This plate passes an atomizer's lines from a robot adapter, earths its liquids and holds five rods, each pulling up to 290 N; 100 a year. From its underside's centre, it enters an 8.5 mm web with a 74 mm window, 13 mm lugs at 33 mm radius from 36° in 72° steps, an 8 mm key at 38.5 mm radius, 0°, and a 77 mm bore above; the 10 mm rods have 7.8 x 3 mm feet and M5 threads, and a 37 x 23 mm case with 1 mm chamfers on its upright edges has M4 threads at (±9, -2). At 29 mm radius it takes M10 x 1 fluid nuts reaching 10 mm (-12°, 60°, 84°), G1/8 (229°, 301°), M12 x 1 (135°), M6 (203°, 275°) and M5 (13°, 161°), with more M5 at (9.5, 16) and (0, -17), an M3 earth screw at (-11, 15.5), and from below an M10 x 0.75 socket with a 13 x 3 mm collar at (-3, 17.8).

The plate must conduct, seal and hold threads, so it is 6061-T6 aluminium, left bare. It is turned, then milled, drilled and tapped from both sides.

Its 73.6 mm boss is 8.5 mm high, level with the web's underside. Scallops and a keyway clear the lugs and key by 0.2 mm. Above, a 76.9 mm rim rests on the lugs and brings the thickness to 14 mm. Each rod's foot sinks into an 8 mm seat 3.3 mm deep and stays 0.3 mm clear of its 2.2 mm floor, so that the rod's 10 mm shoulder clamps the full 5.5 mm round the seat.

The case stands in a 6 mm pocket, which steadies it sideways. Its screw heads sink 4.5 mm from below, leaving 3.5 mm of metal. The fluid ports have flat floors at 10 mm, so a tube's end seats without a pocket for old colour.

The socket's well comes within 1.1 mm of the solvent port. I accept that wall because solvent reaches it only if the nut's ferrule leaks.

The part in build123d (millimetres):

```python
"""Rear plate. Its underside fills the flange's window, and meets the O-rings of the wrist adapter"""

import math
from build123d import *

PLAY = 0.1  # pilots and spigots, off the shaft
EDGE, SMALL_EDGE = 0.5, 0.3
POINT = 140  # drill points
COARSE = {2.5: 0.45, 3: 0.5, 4: 0.7, 5: 0.8, 6: 1, 8: 1.25}
G18, G18_PITCH = 9.73, 0.907  # ISO 228 G1/8
CLEAR = {2.5: 2.7, 3: 3.4, 4: 4.5, 5: 5.5}
COUNTERBORE = {3: 6, 4: 7.5, 5: 9.5}
HEAD_SINK = {3: 3.2, 4: 4.5, 5: 5.2}
NECK_BORE = 77
WEB_T, WINDOW_D, WINDOW_LUG, WINDOW_KEY, WINDOW_ROUND = 8.5, 74, 13, 8, 4.5  # the web that carries the rear plate
PLATE_T, CASE_SINK, CASE_POCKET_R = 14, 6, 1.5
RODS = 5
ROD_R = 33
ROD_FOOT_D = 8
ROD_FOOT_L = 3
ROD_FIRST = 180 / RODS
INLET_R = 29
SOCKET_AT = (-3, 17.8)
SOCKET_THREAD = 10
SOCKET_WELL = 14
SOCKET_SINK = 4
COUPLER_AT, EARTH_AT = (0, -17), (-11, 15.5)
CASE_W = 37
CASE_T = 23
CASE_SCREWS = [(-9, -2), (9, -2)]
PORT_R = 29  # circle of the spindle's air ports and screws
AIR = {"drive": (322, 5), "shaping": (248, 5), "bearing": (285, 3), "brake": (220, 3)}  # angle, bore
EXHAUSTS = (105, 128)
VALVE_LEVEL = 19
VALVES = {"paint": (7.5, 0, 0), "solvent": (-7.5, 0, 180), "dump": (10, 8.5, 90)}  # seat x, y, and the way it faces
FLUID_PORT = 3.7
FLUID_D = 3
FINE_PITCH = 1
PILOT_PORT = 18.5
FITTINGS = {4: (5, 0.8, 4, 8, 15, 2.5), 6: (6, 1, 5, 9.8, 17, 3), 8: (G18, G18_PITCH, 6, 13.8, 19, 5), 10: (12, 1, 6, 15, 21, 8)}
FLUID_TUBE = 6
NUT_THREAD = 10
NUT_REACH = 10
COILS = {"solvent": (84, 150), "dump": (60, 70), "paint": (-12, -2)}  # the first angle places each fluid's port on this plate
FLIP = Rot(180, 0, 0)


def polar(r, angle):
    return r * math.cos(math.radians(angle)), r * math.sin(math.radians(angle))


def radial(angle, r, z):
    """A place on a round piece, its z pointing outward."""
    return Rot(0, 0, angle) * Pos(r, 0, z) * Rot(0, 90, 0)


def valve_place(name):
    x, y, facing = VALVES[name]
    return Pos(x, y) * radial(facing, 0, VALVE_LEVEL)


def valve_port(name, along):
    p = (valve_place(name) * Pos(0, 0, along)).position
    return p.X, p.Y


EXHAUST_HOLES = [polar(PORT_R, angle) for angle in EXHAUSTS]
EXHAUST_AT = tuple(sum(pair) / 2 for pair in zip(*EXHAUST_HOLES))
LINES = {
    **{name: (FLUID_TUBE, polar(INLET_R, COILS[name][0]), valve_port(name, FLUID_PORT), "white plastic") for name in VALVES},
    "paint pilot": (4, polar(INLET_R, 13), valve_port("paint", PILOT_PORT), "yellow plastic"),
    "solvent pilot": (4, polar(INLET_R, 161), valve_port("solvent", PILOT_PORT), "yellow plastic"),
    "dump pilot": (4, (9.5, 16), valve_port("dump", PILOT_PORT), "yellow plastic"),
    "brake": (6, polar(INLET_R, 203), polar(PORT_R, AIR["brake"][0]), "red plastic"),
    "shaping": (8, polar(INLET_R, 229), polar(PORT_R, AIR["shaping"][0]), "grey plastic"),
    "bearing": (6, polar(INLET_R, 275), polar(PORT_R, AIR["bearing"][0]), "green plastic"),
    "drive": (8, polar(INLET_R, 301), polar(PORT_R, AIR["drive"][0]), "blue plastic"),
    "exhaust": (10, polar(INLET_R, 135), EXHAUST_AT, "black plastic"),
}


class Round(float):
    """A corner's radius, where a plain number is its chamfer."""


def section(*corners):
    """The half section of a turned piece, from corners (diameter, z) or (diameter, z, chamfer or Round)."""
    with BuildSketch() as half:
        Polygon(*[(c[0] / 2, c[1]) for c in corners], align=None)
        for d, z, size in (c for c in corners if len(c) == 3):
            corner = half.vertices().sort_by_distance((d / 2, z))[0]
            (fillet if isinstance(size, Round) else chamfer)(corner, size)
    return Plane.XZ * half.sketch


def point_length(d, angle=POINT):
    return d / 2 / math.tan(math.radians(angle / 2))


def tap_drill(d, pitch):
    return round((d - pitch) * 20) / 20


def tapped(d, depth, pitch=None):
    """A blind thread, drilled three pitches deeper, down from z = 0."""
    pitch = pitch or COARSE[d]
    core, floor = tap_drill(d, pitch), depth + 3 * pitch
    with BuildPart() as hole:
        revolve(section((0, 0), (d, 0), (d, -depth), (core, -depth), (core, -floor), (0, -floor - point_length(core))), Axis.Z)
    return hole.part


def fitting_port(tube):
    thread, pitch, length = FITTINGS[tube][:3]
    return tapped(thread, length + 2, pitch)


def fluid_port():
    """The tube's end seats on its flat floor, so that no pocket keeps old colour."""
    core, end = tap_drill(NUT_THREAD, FINE_PITCH), 1.5 * FINE_PITCH - NUT_REACH
    with BuildPart() as port:
        revolve(section((0, 0), (NUT_THREAD, 0), (NUT_THREAD, end), (core, end), (core, -NUT_REACH), (0, -NUT_REACH)), Axis.Z)
    return port.part


def line_port(name):
    return fluid_port() if name in VALVES else fitting_port(LINES[name][0])


def line_bore(name):
    return FLUID_D if name in VALVES else FITTINGS[LINES[name][0]][5]


def window(play=0):
    """The opening in the flange's web: a lug stands in it under each rod, and a key lets the rear plate in one way only"""
    with BuildSketch() as opening:
        Circle(WINDOW_D / 2 - play)
        with PolarLocations(ROD_R, RODS, ROD_FIRST):
            Circle(WINDOW_LUG / 2 + play, mode=Mode.SUBTRACT)
        with Locations((NECK_BORE / 2, 0)):
            Circle(WINDOW_KEY / 2 + play, mode=Mode.SUBTRACT)
        fillet(opening.vertices().filter_by(lambda v: abs(math.hypot(v.X, v.Y) - WINDOW_D / 2 + play) < 0.01), WINDOW_ROUND - play)
    return opening.sketch


def plate_blank():
    boss, pilot = WINDOW_D - 4 * PLAY, NECK_BORE - PLAY
    return section((0, 0), (boss, 0, EDGE), (boss, WEB_T), (pilot, WEB_T, EDGE), (pilot, PLATE_T, EDGE), (0, PLATE_T))


def case_pocket(corner=CASE_POCKET_R):
    with BuildSketch(Plane.XY.offset(PLATE_T)) as pocket:
        RectangleRounded(CASE_W + 2 * PLAY, CASE_T + 2 * PLAY, corner)
    return pocket.sketch


with BuildPart() as plate:
    revolve(plate_blank(), Axis.Z)
    with BuildSketch():
        Circle(WINDOW_D / 2)
        add(window(2 * PLAY), mode=Mode.SUBTRACT)
    extrude(amount=WEB_T, mode=Mode.SUBTRACT)
    extrude(case_pocket(), -CASE_SINK, mode=Mode.SUBTRACT)
    with Locations((0, 0, PLATE_T)), PolarLocations(ROD_R, RODS, ROD_FIRST):
        CounterBoreHole(CLEAR[5] / 2, ROD_FOOT_D / 2, ROD_FOOT_L + SMALL_EDGE, PLATE_T - WEB_T)
    with Locations(*[Pos(at) * FLIP for at in CASE_SCREWS]):
        CounterBoreHole(CLEAR[4] / 2, COUNTERBORE[4] / 2, HEAD_SINK[4])
    with Locations(Pos(SOCKET_AT) * FLIP):
        CounterBoreHole(SOCKET_THREAD / 2, SOCKET_WELL / 2, SOCKET_SINK)
    for name, (_, at, *_) in LINES.items():
        with Locations((*at, PLATE_T)):
            add(line_port(name), mode=Mode.SUBTRACT)
            Hole(line_bore(name) / 2)
    with Locations((*COUPLER_AT, PLATE_T)):
        add(fitting_port(4), mode=Mode.SUBTRACT)
        Hole(FITTINGS[4][5] / 2)
    with Locations((*EARTH_AT, PLATE_T)):
        add(tapped(3, 7), mode=Mode.SUBTRACT)

result = plate.part
```
